- The job: hold up the front of a benchtop machine's top plate, one pillar at each side, 182 mm above the base.
- Datum: the base's top, the frame's outer side plane, and the line of the side cover's screw.
- Base and top plate each have two holes for M5 screws, 6 inside the side plane, at 10 before and 10 behind the line.
- The side cover lies on the side plane. Its M3 screw enters on the line at a height of 174.
- The console's side lies 0.5 outside that plane. Its M3 screw enters 15.5 before the line, also at 174.
- A bracket's foot begins 26 behind the line.
- Loads: at worst half the machine's 55 kg, about 270 N, and a 60 N pull from front to back at the top. The lift hangs from the top plate; if it runs down onto its buffers on the base with its full 2000 N, it stretches each front pillar with about 590 N.
- Dry indoor air.
- 120 a year, for left and right.

Height matters most here, because unequal pillars would twist the top plate. Each is a length of 12 × 40 flat bar in 6061, anodised, with both ends milled in one set-up to 182 mm.

The 40 mm side runs from front to back, along the operator's pull. The bar is (40 / 12)² ≈ 11 times stiffer that way than across. If one pillar took the whole 60 N, it would see 60 × 182 / (12 × 40² / 6) ≈ 3.4 MPa, and a little more at its threads. The weight adds 270 / 480 ≈ 0.6 MPa. The lift on its buffers would stretch the pillar with 590 / 480 ≈ 1.2 MPa and pull each M5 screw with about 300 N, which a tightened M5 holds easily.

Each end has two M5 threads, 12 deep and 20 apart. The bar's 12 mm leaves 3.5 on either side of them.

The two M3 threads for cover and console go right through the bar, so one part serves left and right. The console's thread lies 15.5 from the middle and passes the nearest M5 thread with 1.5 mm between them.

The model, in OpenSCAD:

```openscad
// Front pillar. The origin lies on the base's top, on the line of the cover's screw
// and in the middle of the bar, 6 inside the side plane; the front is at -y.
// DECK_TOP, BASE_Z and COVER_HIGH_Z are heights above the bench.

$fn = 96;

eps = 0.01;

// M5 thread
PITCH = 0.8;
CORE = 4.2;

SIDES = [-1, 1];
DECK_TOP = 272;
DECK_T = 15;
DECK_UNDER = DECK_TOP - DECK_T;
BASE_Z = 60;
BASE_T = 15;
BASE_TOP = BASE_Z + BASE_T;
PILLAR_T = 12;
PILLAR_W = 40;
PILLAR_H = DECK_UNDER - BASE_TOP;
PILLAR_PITCH = 20;
PILLAR_EDGE_HOLE = 15.5;
COVER_HIGH_Z = 249;

side_holes = [-PILLAR_EDGE_HOLE, 0];

// Hole going down from z = 0
module drill(d, deep) {
    translate([0, 0, -deep])
        cylinder(d = d, h = deep + eps);
}

module tap_blind(size, deep) {
    drill(size, deep);
    drill(CORE, deep + 3 * PITCH);
}

module end_holes() {
    for (k = SIDES)
        translate([0, k * PILLAR_PITCH / 2, 0])
            tap_blind(5, 12);
}

difference() {
    translate([-PILLAR_T / 2, -PILLAR_W / 2, 0])
        cube([PILLAR_T, PILLAR_W, PILLAR_H]);

    translate([0, 0, PILLAR_H])
        end_holes();
    mirror([0, 0, 1])
        end_holes();

    for (y = side_holes)
        translate([PILLAR_T / 2, y, COVER_HIGH_Z - BASE_TOP])
            rotate([0, 90, 0])
                drill(3, PILLAR_T + eps);
}
```
